The rotating housing of an inspection arm's turret covers the fixed gear and carries the index drive, in splashes and dirt to IP54; two a year. From the base plate's top as zero, it is clamped between a hub at 30 mm and a column at 36 mm, on a 46 mm pilot, with six M6 screws and a 6 mm dowel (at 30°) on 32 mm radius, and must clear a gear 192 mm across up to 22 mm and screw heads within 172 mm up to 29 mm. At 108 mm radius and 190° sits the drive's 4 mm mounting plate, a curved strip 43.4 mm wide, its round ends centred 20° either side, with its underside at 32.5 mm, two M6 screws 27° either side, 0.3 mm of adjustment each way and a 30 mm pinion that takes 635 N at its teeth and must lift out upward; an M12 x 1 switch stands at 117 mm and 40°, a 13 mm stop peg hangs from 24 mm at 104.5 mm and 85° on a countersunk M6 screw, and a V-ring with a 252 mm seat wipes the plate.

The housing is a round cap, so it is turned from a sawn aluminium disc, then grooved and drilled on the mill, and nickel plated.

The roof has two thicknesses. Inside 180 mm it is 6 mm, which fills the gap between hub and column and passes about 1 mm above the screw heads. Outside that it is 12 mm: after the 3.5 mm pocket for the drive's plate, 8.5 mm is left for the M6 threads. The pocket also reaches 4 mm into the thin roof, along its inner edge, and leaves only 2.5 mm there; no thread stands in that band.

The pocket is 44 mm wide and follows the pinion's path, so the plate can shift 0.3 mm each way to set backlash. A 31 mm hole lets the 30 mm pinion out with its drive.

The skirt is 270 mm outside and 248 mm inside, and stops 1 mm above the plate. A groove in its lower edge, 252 to 267 mm and 7 mm deep, seats the V-ring and shields it from outside.

The model, in CadQuery:

```python
"""Drum. Zero is the skirt's lower edge, 1 mm above the base plate's top, so heights here are 1 mm less than the brief's."""

import math
import cadquery as cq

module = 1.5
gear_teeth = 126
pinion_teeth = 18
dowel_lead_in = 0.5
hub_pilot = 46
hub_bolt_r = 32
drum_d = 270
drum_bore = 248
drum_h = 35
drum_t = 6
drum_step_d, drum_outer_t = 180, 12
seal_groove, seal_groove_h = (252, 267), 7
drive_r = module * (gear_teeth + pinion_teeth) / 2
drive_angle = 190
drive_flange_w = 44
drive_flange_sunk = 3.5
drive_flange_arc = 20
drive_screw_arc = 27
peg_r = 104.5
peg_angle = 85
home_r, home_angle = 117, 40
DOWN = (0, 0, -1)
CLEARANCE = {3: 3.4, 4: 4.5, 5: 5.5, 6: 6.6, 8: 9, 10: 11, 12: 13}
COUNTERSINK = 2.24  # head of ISO 10642, in screw diameters


def polar(r, angle):
    return (r * math.cos(math.radians(angle)), r * math.sin(math.radians(angle)))


hub_dowel = polar(hub_bolt_r, 30)
dowel_d = 6.02
peg_h = drum_h - drum_outer_t
drum_section = [
    (drum_d / 2 - 0.3, 0),
    (drum_d / 2, 0.3),
    (drum_d / 2, drum_h - 1),
    (drum_d / 2 - 1, drum_h),
    (hub_pilot / 2 + 0.5, drum_h),
    (hub_pilot / 2, drum_h - 0.5),
    (hub_pilot / 2, drum_h - drum_t + 0.5),
    (hub_pilot / 2 + 0.5, drum_h - drum_t),
    (drum_step_d / 2, drum_h - drum_t),
    (drum_step_d / 2, peg_h + 0.5),
    (drum_step_d / 2 + 0.5, peg_h),
    (drum_bore / 2, peg_h),
    (drum_bore / 2, 0.3),
    (drum_bore / 2 + 0.3, 0),
]
pinion_tip, pocket_floor = module * (pinion_teeth + 2), drum_h - drive_flange_sunk

drum = cq.Workplane("XZ").polyline(drum_section).close().revolve(360, (0, 0), (0, 1))

drum = (
    drum.copyWorkplane(cq.Workplane("XY"))
    .circle(seal_groove[1] / 2)
    .circle(seal_groove[0] / 2)
    .cutBlind(seal_groove_h)
)

# The pocket for the drive's plate: an arc along the pinion's path.
pocket_inner, pocket_outer = drive_r - drive_flange_w / 2, drive_r + drive_flange_w / 2
pocket_start, pocket_end = drive_angle - drive_flange_arc, drive_angle + drive_flange_arc
drum = (
    drum.copyWorkplane(cq.Workplane("XY", origin=(0, 0, pocket_floor)))
    .moveTo(*polar(pocket_inner, pocket_start))
    .threePointArc(polar(pocket_inner, drive_angle), polar(pocket_inner, pocket_end))
    .tangentArcPoint(polar(pocket_outer, pocket_end), relative=False)
    .threePointArc(polar(pocket_outer, drive_angle), polar(pocket_outer, pocket_start))
    .tangentArcPoint(polar(pocket_inner, pocket_start), relative=False)
    .close()
    .cutBlind(drive_flange_sunk)
)

drum = (
    drum.copyWorkplane(cq.Workplane("XY", origin=(0, 0, drum_h)))
    .polarArray(hub_bolt_r, 0, 360, 6)
    .hole(CLEARANCE[6])
    .pushPoints([polar(drive_r, drive_angle + a) for a in (-drive_screw_arc, drive_screw_arc)])
    .hole(6)
    .pushPoints([polar(home_r, home_angle)])
    .hole(12)
    .pushPoints([polar(peg_r, peg_angle)])
    .cskHole(CLEARANCE[6], COUNTERSINK * 6, 90)
    .pushPoints([polar(drive_r, drive_angle)])
    .hole(pinion_tip + 1)
)

# The hub's dowel hole is reamed from below.
dowel_plane = cq.Plane(origin=(*hub_dowel, drum_h - drum_t), xDir=(1, 0, 0), normal=DOWN)
drum = (
    drum.copyWorkplane(cq.Workplane(dowel_plane))
    .pushPoints([(0, 0)])
    .cskHole(dowel_d, dowel_d + 2 * dowel_lead_in, 90)
)

result = drum
```
